- Body of a slide-in battery drawer: it carries ten blocks (28 kg) and slides on a steel shelf. Two people lift the whole, 34 kg. 3,000 a year.
- Datum, mm: drawer front y = 0, about 1 in front of the cabinet's face; shelf z = 0, middle x = 0.
- Bay 204 wide, 120 high. Cabinet screws M6 at x ±113, z 44; front at most 238 wide.
- Three blocks abreast, up to 198.9, with 0.5 film each side.
- Lid, top at z 117: skirts 1.21 thick, y 22 to 580, down to z 104, to lie flush. M3 screws at z 110, y 115, 280, 445, 563.
- Rear panel inside: M3 at y 589, z 33 and 89.
- Three hold-down bars between the walls: M3 at z 107, y 99, 232, 408; 60 N up at each end.
- Welded inside: a front piece with floor slots 2.3 wide at x ±70, y 8; a saddle whose side edges stand at y 550, with slots 3 wide at z 58.5.

Blocks, films and two walls add up to 198.9 + 1 + 2.42 = 202.3, so the tray is 202.5 wide and still enters the bay. It is one folded channel of galvanised steel, punched and bent, with the ears turned out of its sides.

Strength doesn't set the gauge: 330 N spread over 596 bends the two 114 high walls to about 5 MPa. The screws do. An M3 countersink 0.9 deep would leave only 0.1 of a 1.0 sheet, so I take 1.21.

Above z 96 each wall steps in by 1.31 at a gentle 12°, so the lid's skirt lies flush outside it. The rim carries extruded, tapped collars for the lid and countersunk holes for the bars, whose heads then hide under the skirt. Ear slots are 8 wide and open outward to forgive screw pitch. Half-sheared pegs, 2 in diameter and 0.6 high, stand inward and place the welded pieces, while the outside stays smooth for sliding.

CAD program (build123d, mm):

```python
"""Tray."""

from math import radians, tan
from build123d import *

T, R = 1.21, 1.0  # galvanised sheet, inner bend radius
BEND = T + R
OVERALL_W, W, H, L = 236, 202.5, 117, 596
FIT = 0.1  # a side, between folded pieces that are screwed together
RELIEF, RELIEF_PAST = 1.5, 0.8  # slit beside a bend, and how far it runs past it
EAR_Z, EAR_R = 10, 6
SLOT_Z, SLOT_W, SLOT_DEEP, SLOT_R = 44, 8, 9.5, 2  # for the cabinet's M6 screws
SKIRT_Y = (22, 580)
JOGGLE_ANGLE, JOGGLE_Z = 12, 102.3  # the rim steps in so that the lid lies flush; slope eased for the brake
JOGGLE_FOOT = JOGGLE_Z - (T + FIT) / tan(radians(JOGGLE_ANGLE))
RIM_X, RIM_TOP = W / 2 - T - FIT, H - BEND - 0.3
LID_SCREW_Y, LID_SCREW_Z = (115, 280, 445, 563), 110
REAR_SCREW_Y, REAR_SCREW_Z = L - 7, (33, 89)
CSK_D, CSK_HOLE = 6, 4.2
COLLAR_H = 1.2  # extruded and tapped
PEG_D = 2
PEG_H = 0.6
SIDE_PEGS = [(549, 33.5), (555, 58.5), (549, 83.5)]
PULL_PEG_X = 70
PULL_PEG_Y = 8
BAR_Y = (99, 232, 408)
BAR_SCREW_Z = 107
DOWN = (Align.CENTER, Align.CENTER, Align.MAX)


def span(x, y, z, mode=Mode.ADD):
    """A box between three pairs of coordinates."""
    with Locations((sum(x) / 2, sum(y) / 2, sum(z) / 2)):
        return Box(abs(x[1] - x[0]), abs(y[1] - y[0]), abs(z[1] - z[0]), mode=mode)


def folded(plane, extent, *corners, t=T, r=R):
    """Sheet bent through the corners of its middle line, between two coordinates across the plane."""
    way = sum(plane.z_dir)
    with BuildPart() as strip:
        with BuildSketch(plane.offset(way * extent[0])):
            with BuildLine():
                FilletPolyline(*corners, radius=r + t / 2)
            trace(line_width=t)
        extrude(amount=way * (extent[1] - extent[0]), dir=plane.z_dir)
    return strip.part


def facing(at, way):
    return Location(Plane(at, z_dir=way))


def bore(d):
    """A hole through the sheet at each place; a place lies on the sheet and looks out of it."""
    Cylinder(d / 2, T, align=DOWN, mode=Mode.SUBTRACT)


def countersink():
    bore(CSK_HOLE)
    Cone(CSK_HOLE / 2, CSK_D / 2, (CSK_D - CSK_HOLE) / 2, align=DOWN, mode=Mode.SUBTRACT)


def m3_collar():
    Cylinder((3 + T) / 2, T + COLLAR_H, align=DOWN)
    Cylinder(3 / 2, T + COLLAR_H, align=DOWN, mode=Mode.SUBTRACT)


def half_shear():
    Cylinder(PEG_D / 2, T + PEG_H, align=DOWN)
    Cylinder(PEG_D / 2, PEG_H, align=DOWN, mode=Mode.SUBTRACT)


wall, rim, (y0, y1) = W / 2 - T / 2, RIM_X - T / 2, SKIRT_Y
rim_root = JOGGLE_FOOT - 1
with BuildPart() as tray:
    add(folded(Plane.XZ, (0, L), (0, T / 2), (wall, T / 2), (wall, H - T)))
    # joggled rim under the lid's skirt
    span((0, W), (y0, y1), (rim_root, H), Mode.SUBTRACT)
    for slit in ((y0 - RELIEF, y0), (y1, y1 + RELIEF)):
        span((0, W), slit, (rim_root - RELIEF_PAST, H), Mode.SUBTRACT)
    add(folded(Plane.XZ, SKIRT_Y, (wall, rim_root), (wall, JOGGLE_FOOT), (rim, JOGGLE_Z), (rim, RIM_TOP)))
    # ear
    span((0, W), (0, BEND), (EAR_Z, H), Mode.SUBTRACT)
    span((0, W), (0, BEND + RELIEF_PAST), (EAR_Z - RELIEF, EAR_Z), Mode.SUBTRACT)
    add(folded(Plane.XY, (EAR_Z, H - T), (wall, BEND + 1), (wall, T / 2), (OVERALL_W / 2, T / 2)))
    fillet(tray.edges().filter_by(Axis.Y).group_by(Axis.X)[-1], EAR_R)
    with BuildSketch(Plane.XZ):
        with Locations((OVERALL_W / 2, SLOT_Z)):
            SlotOverall(2 * SLOT_DEEP, SLOT_W)
    extrude(amount=-T, mode=Mode.SUBTRACT)
    fillet(tray.edges().filter_by(Axis.Y).group_by(Axis.X)[-1].sort_by(Axis.Z)[1:3], SLOT_R)
    with Locations(*[facing((RIM_X, y, LID_SCREW_Z), (1, 0, 0)) for y in LID_SCREW_Y]):
        m3_collar()
    with Locations(*[facing((W / 2, REAR_SCREW_Y, z), (1, 0, 0)) for z in REAR_SCREW_Z], *[facing((RIM_X, y, BAR_SCREW_Z), (1, 0, 0)) for y in BAR_Y]):
        countersink()
    with Locations(*[facing((W / 2, y, z), (1, 0, 0)) for y, z in SIDE_PEGS], facing((PULL_PEG_X, PULL_PEG_Y, 0), (0, 0, -1))):
        half_shear()
    mirror(about=Plane.YZ)

result = tray.part
```
